A hollow shaft is needed to take a motor's torque to the gear's cam at 3,000 rpm, 2.9 N m peak. Stations run back from its front end.

- Cam: 47 mm bore over the first 3 mm, rear face at 3 mm, six M2.5 threads on a 54 mm circle, 59 mm outside.
- Front bearing, 45 × 55 × 6 mm, at 9 to 15 mm; it locates the shaft. A spiral ring for a 45 mm shaft, 0.8 mm thick, holds it from behind.
- Lip seal for 45 mm, lip near 18 mm. Bearing and seal go on from the tail.
- Brake hub and rotor carrier: 41 mm bores, 24.5 to 46.5 mm, sharing a 2 × 2 × 12 mm key centred at 31.5 mm.
- Rear bearing, 40 × 50 × 6 mm, at 46.5 to 52.5 mm.
- Encoder hub: 40 mm bore, to 59.1 mm, with a 2 × 2 × 6 mm key at 55.5 mm.
- Locknut, M40 × 0.75, behind that. The shaft may reach 63.5 mm.

Inside turns a slow tube: 37 mm across at the front end, tapering to 35 mm by 3.7 mm. Grease in front, dry brake behind. Quantity: 800 yearly.

Space, not torque, sets the wall. On the 41 mm seat with a 36 mm bore, 2.9 N m gives only about 0.5 MPa. The bore clears the tube by 0.5 mm a side, and opens to 38 mm at the front where the tube is thicker.

I turn it from tempered 42CrMo4 tube and grind all seats in one holding, so cam, bearings and rotor run on one axis. The seal's land is induction-hardened, since the lip rubs at 7 m/s.

Diameters step down toward the tail, so each piece slides on without scraping the next seat. The land is 44.85 mm, just under the front bearing's bore, and a 15° cone leads the lip onto it. The shoulder at 24.5 mm takes the locknut's clamp.

A 2.5 mm flange takes the six cam screws. The thinnest place is under the encoder's keyseat, 0.8 mm. I accept that because only the light encoder hub is driven there.

CAD program (build123d, mm):

```python
"""Motor shaft.

The solid's front end is at z = 0, and z rises toward the tail. Names that end in _Y, and the middles of the keys,
are stations behind the actuator's output face, which lies 24.5 mm ahead of the shaft's front end.
"""

import math
from build123d import *

SLIP = 0.02  # comes off both keyed seats, so that the hubs and the carrier slide on
K5 = 0.01  # the interference of a bearing's ring, and of the cam on the shaft
EDGE = 0.3
LEAD = 0.5
LIP_SLOPE = math.tan(math.radians(15))  # the cone that leads a seal's lip onto its land
CLEAR = {2: 2.4, 2.5: 2.9, 3: 3.4, 4: 4.5}
FRONT_BEARING, FRONT_BEARING_Y = (45, 55, 6), 33.5  # 6709; it locates the shaft, and is C3 since both rings are pressed in, with retaining compound
REAR_BEARING, REAR_BEARING_Y = (40, 50, 6), 71  # 6708; its outer ring is free to slide, and a spring in the housing loads it
SHAFT_SEAL = (45, 52, 4)
TUBE_SEAL, CAM_SEAL_Y = (37, 47, 4), 20.5
CLIP, CLIP_GROOVE = (43.6, 47.8, 0.8), 0.9  # spiral ring for a 45 shaft
CAM_BORE_D = 38
CAM_END_Y = 27.5
CAM_FLANGE_D = 59
CAM_SCREWS = (27, 6, 0)
SHAFT_Y, SHAFT_FLANGE_END_Y, SHAFT_END_Y = CAM_SEAL_Y + TUBE_SEAL[2], 30, 87.5
SHAFT_BORE_D, SHAFT_SHOULDER_D, SEAT_D, SEAT_Y, SEAT_SHOULDER_D = 36, 47.5, 41, 49, 42.8
LAND_D = SHAFT_SEAL[0] - 0.15  # at the bottom of h11, so that the front bearing passes over it without touching
LAND_END_Y = SEAT_Y - (LAND_D - SEAT_SHOULDER_D) / 2 / LIP_SLOPE
NUT_THREAD = 40
RELIEF_D = 38.9
RELIEF_Y = 83.3
RELIEF_W = 1.1
KEY_W = 2
KEY_SUNK = 1.2
ROTOR_KEY, ENCODER_KEY = (SEAT_D, 56, 12), (REAR_BEARING[0], 80, 6)  # seat, middle, length
FRONT_BEARING_END_Y, REAR_BEARING_END_Y = FRONT_BEARING_Y + FRONT_BEARING[2], REAR_BEARING_Y + REAR_BEARING[2]


def chamfered(corners):
    """The (diameter, z) points of a half section whose corners are (diameter, station) or (diameter, station, chamfer)."""
    front, points = min(c[1] for c in corners), []
    for before, (d, y, *cut), after in zip(corners[-1:] + corners[:-1], corners, corners[1:] + corners[:1]):
        for toward in (before, after) if cut else (None,):
            part = cut[0] / math.hypot((toward[0] - d) / 2, toward[1] - y) if cut else 0
            step = ((toward[0] - d) * part, (toward[1] - y) * part) if cut else (0, 0)
            points.append((round(d + step[0], 4), round(y + step[1] - front, 4)))
    return points


def section(corners):
    with BuildSketch(Plane.XZ) as half:
        with BuildLine():
            Polyline([(d / 2, z) for d, z in chamfered(corners)], close=True)
        make_face()
    return half.sketch


def angles(pattern):
    _, count, first, *step = pattern
    return [first + k * (step[0] if step else 360 / count) for k in range(count)]


def on_front(pattern, z=0):
    """Places on a face that looks to the output, for holes that go in toward the rear."""
    return Locations([Rot(0, 0, a) * Pos(pattern[0], 0, z) * Rot(180, 0, 0) for a in angles(pattern)])


def groove(floor_d, rim_d, z):
    with BuildSketch(Plane.XY.offset(z)) as ring:
        Circle(rim_d / 2)
        Circle(floor_d / 2, mode=Mode.SUBTRACT)
    return ring.sketch


def radial(r, angle, z):
    """A place whose z points away from the axis and whose y points to the output."""
    return Rot(0, 0, angle) * Pos(r, 0, z) * Rot(0, 90, 0) * Rot(0, 0, -90)


def shaft_section(stock=0):
    spigot, front, land = TUBE_SEAL[1] + K5 + stock, FRONT_BEARING[0] + K5 + stock, LAND_D + stock
    seat, rear, tail = SEAT_D - SLIP + stock, REAR_BEARING[0] + K5 + stock, REAR_BEARING[0] - SLIP + stock
    return [(CAM_BORE_D, SHAFT_Y), (spigot, SHAFT_Y, EDGE + stock / 2), (spigot, CAM_END_Y), (CAM_FLANGE_D, CAM_END_Y, EDGE),
            (CAM_FLANGE_D, SHAFT_FLANGE_END_Y, EDGE), (SHAFT_SHOULDER_D, SHAFT_FLANGE_END_Y), (SHAFT_SHOULDER_D, FRONT_BEARING_Y),
            (front, FRONT_BEARING_Y), (front, FRONT_BEARING_END_Y - LEAD), (land, FRONT_BEARING_END_Y), (land, LAND_END_Y),
            (SEAT_SHOULDER_D + stock, SEAT_Y), (seat, SEAT_Y), (seat, REAR_BEARING_Y - 2 * LEAD), (rear, REAR_BEARING_Y - LEAD),
            (rear, REAR_BEARING_END_Y - LEAD), (tail, REAR_BEARING_END_Y), (tail, RELIEF_Y), (NUT_THREAD, RELIEF_Y + RELIEF_W),
            (NUT_THREAD, SHAFT_END_Y, LEAD), (SHAFT_BORE_D, SHAFT_END_Y, EDGE), (SHAFT_BORE_D, SHAFT_FLANGE_END_Y)]


with BuildPart() as shaft:
    revolve(section(shaft_section()), Axis.Z)
    extrude(groove(*CLIP[:2], FRONT_BEARING_END_Y - SHAFT_Y), CLIP_GROOVE, mode=Mode.SUBTRACT)
    extrude(groove(RELIEF_D, SEAT_D, RELIEF_Y - SHAFT_Y), RELIEF_W, mode=Mode.SUBTRACT)
    for seat, middle, length in (ROTOR_KEY, ENCODER_KEY):
        with BuildSketch(radial(seat / 2 - KEY_SUNK, 0, middle - SHAFT_Y)):
            SlotOverall(length, KEY_W, rotation=90)
        extrude(amount=KEY_W, mode=Mode.SUBTRACT)
    with on_front(CAM_SCREWS):
        Hole(CLEAR[2.5] / 2)

result = shaft.part
```
